One hand lifts a pool cleaner out of the water by a loop round the rear of its shell, and the machine, full of water, then hangs nose down and pulls with 180 N along its own length. From a seam across the shell, the wall behind the shell's lid lies 62 mm rearward on the middle line, the tracks end at 126 mm, and nothing may stand out behind them; the deck is free for fixing on both sides, 109 to 124 mm from the middle, from 26 mm ahead of the seam to 30 mm behind it. A separate grip, up to about 4 mm thick, will be welded along the loop's inner side and underside, the loop must not trap air under water, and 20,000 a year stand in the sun.

ASA bears the sun, and injection moulding gives a deep, hollow section without thick walls. Behind the wall the hand gets a 33 mm opening; grip and loop follow, and the loop ends 117.5 mm behind the seam, inside the tracks.

The loop is a channel open at the bottom: an outer wall of 3.6 mm measured level (about 2.7 to 3.6 mm square to its slope), an inner web of 2.7 to 3.6 mm behind the grip, and a roof. Seventeen ribs of 2.2 mm fan out between wall and web and tie them together below the roof. By estimate the loop sees 16 to 19 MPa at 180 N, against 22 for a lasting load on ASA; this has to be tested.

On each side a 5 mm foot lies on the deck with two screws, one ahead of the seam and one behind it, so the pull can't pivot the foot. The channel's ends stay open, to flood and drain. But the ribs run up to the roof, so without vents the sixteen cells between them would hold some 30 ml of air when the machine stands level under water. A 3 mm hole up through the roof of each cell lets it out. Along the rear the cells are only about 1.3 mm wide under the roof, so there the holes end less than 0.5 mm below it, and hardly cut into web and outer wall. They come out at the loop's rounded top edge. The estimate of the stress leaves them out, so the load test must be done with these holes.

The model, in CadQuery:

```python
"""Handle. x: to the machine's left from its middle, y: rearward, z: up. The seam lies at y = 264, the deck at z = 177."""

import cadquery as cq

DRAFT = 1
FINE = 0.6
SEAM = 0.3
BIG_CLEAR = 4.3
SIDES = (1, -1)  # left, right


def pairs(*points):
    """Each point on the left, and its twin on the right."""
    return [(side * x, *rest) for x, *rest in points for side in SIDES]


NOSE_BOW, TAIL_BOW, SIDE_BOW, WAIST = 700, 700, 4000, 150
HANDLE_Z = 172  # the handle's lower edge
HANDLE = [(HANDLE_Z, 100, 381.5, 143, 20, 65), (186, 100, 375, 139, 20, 68), (200, 100, 366.5, 130.5, 20, 70)]
HAND_HOLE = [(170, 0, 358.5, 122.9, 20, 62), (205, 0, 362, 124, 20, 64)]
GRIP_SEAT = [(170, 0, 362.8, 125.2, 20, 64.5), (205, 0, 363.2, 125.6, 20, 64.9)]  # the two faces of the handle's inner web
HANDLE_WEB = [(170, 0, 366.2, 127.6, 20, 67), (205, 0, 366.9, 129.6, 20, 67.7)]
DECK_Z = 177
HANDLE_Y = 264
HANDLE_TOP = (199.5, 197.5)
HANDLE_ROUND = 2.5
INSERT_Y = 302
HANDLE_SCREWS, FOOT_T, HANDLE_WALL, HANDLE_ROOF = pairs((116, 246), (113.5, 287)), 5, 3.6, (195.5, 191.8)
HANDLE_RIBS, HANDLE_RIB, HANDLE_FAN = range(26, 155, 8), 2.2, (0, 250, 0)  # angles and thickness of the ribs, and the point they fan out from
HANDLE_VENTS, VENT = pairs((8.2, 367.3), (24.8, 366.9), (42.2, 366), (61, 364.6), (80.9, 361.3), (98.9, 352.5), (113.4, 338.6), (123, 321)), 3  # one over each cell between the ribs


def holes(points, d, start, end):
    return cq.Workplane("XY").workplane(offset=start).pushPoints(points).circle(d / 2).extrude(end - start)


def across(profile, half=200):
    """A side view of (y, z) run through the whole width."""
    return cq.Workplane("YZ").polyline(profile).close().extrude(half, both=True)


def plan(z, front, rear, half, front_corner, rear_corner, less=0):
    """An outline seen from above: four bows and four corners, set in by less."""
    sketch = (
        cq.Sketch()
        .push([(0, front + NOSE_BOW)])
        .circle(NOSE_BOW - less)
        .reset()
        .push([(0, rear - TAIL_BOW)])
        .circle(TAIL_BOW - less, mode="i")
        .reset()
    )
    for side in SIDES:
        place = cq.Location((side * (half - SIDE_BOW), WAIST, 0), (0, 0, 1), 90)
        sketch = sketch.push([place]).circle(SIDE_BOW - less, mode="i").reset()
    sketch = (
        sketch.vertices("<Y")
        .fillet(front_corner - less)
        .reset()
        .vertices(">Y")
        .fillet(rear_corner - less)
        .reset()
    )
    return sketch.wires().val().moved(cq.Location((0, 0, z)))


def row_at(rows, z):
    share = (z - rows[0][0]) / (rows[1][0] - rows[0][0])
    return [a + share * (b - a) for a, b in zip(*rows)]


def walls(rows, low, high):
    """The straight-sided body through two outlines, from low to high."""
    return cq.Workplane(obj=cq.Solid.makeLoft([plan(*row_at(rows, z)) for z in (low, high)], True))


def handle_profile(start, heights=HANDLE_TOP):
    """The side view: the top falls toward the rear."""
    top, low = lambda y: heights[0] - (heights[0] - heights[1]) * (y - HANDLE_Y) / 110, HANDLE_Z - 1
    return [(start, low), (400, low), (400, top(400)), (start + 0.4, top(start))]


def band(less=0):
    """The handle's outer body: at the seam it has the shell's shoulder, and it opens into a slope round the rear."""
    return cq.Workplane(obj=cq.Solid.makeLoft([plan(*row, less) for row in HANDLE]))


def handle_room():
    """The channel between band and web, which a fan of ribs ties together. Water comes and goes through its open ends; the ribs reach the roof, so each cell between them has a vent."""
    room = band(HANDLE_WALL).intersect(across(handle_profile(HANDLE_Y - 8, HANDLE_ROOF)))
    x, y, _ = HANDLE_FAN
    rib = (
        cq.Workplane(cq.Plane(origin=(x, y, 200), xDir=(1, 0, 0), normal=(0, 0, -1)))
        .center(135, 0)
        .rect(70, HANDLE_RIB)
        .extrude(200 - DECK_Z, taper=FINE)
    )
    web = walls(HANDLE_WEB, DECK_Z, 205)
    for angle in HANDLE_RIBS:
        web = web.union(rib.rotate(HANDLE_FAN, (x, y, 1), angle))
    return room.cut(web)


start = HANDLE_Y + SEAM

# the room of the blue grip
lining = walls(GRIP_SEAT, 170, 205).intersect(
    across([(INSERT_Y, 165), (400, 165), (400, 210), (INSERT_Y - 0.6, 210)])
)

handle = (
    band()
    .intersect(across(handle_profile(start)))
    .faces(">Z")
    .edges("not <Y")
    .fillet(HANDLE_ROUND)
    .cut(walls(HAND_HOLE, 170, 205))
    .cut(lining)
    .cut(handle_room())
)

# feet, screwed to the deck under the lid
foot = (
    cq.Workplane("XY")
    .workplane(offset=DECK_Z)
    .polyline([(109.6, 240), (121, 240), (121, start + 0.4), (123.5, start + 0.4), (122.5, 293), (109.3, 293)])
    .close()
    .extrude(FOOT_T, taper=DRAFT)
)
handle = handle.union(foot).union(foot.mirror("YZ"))

handle = handle.cut(holes(HANDLE_SCREWS, BIG_CLEAR, DECK_Z, DECK_Z + FOOT_T))
handle = handle.cut(holes(HANDLE_VENTS, VENT, HANDLE_ROOF[1], HANDLE_TOP[0]))  # from just under the roof, to spare web and outer wall

result = handle
```
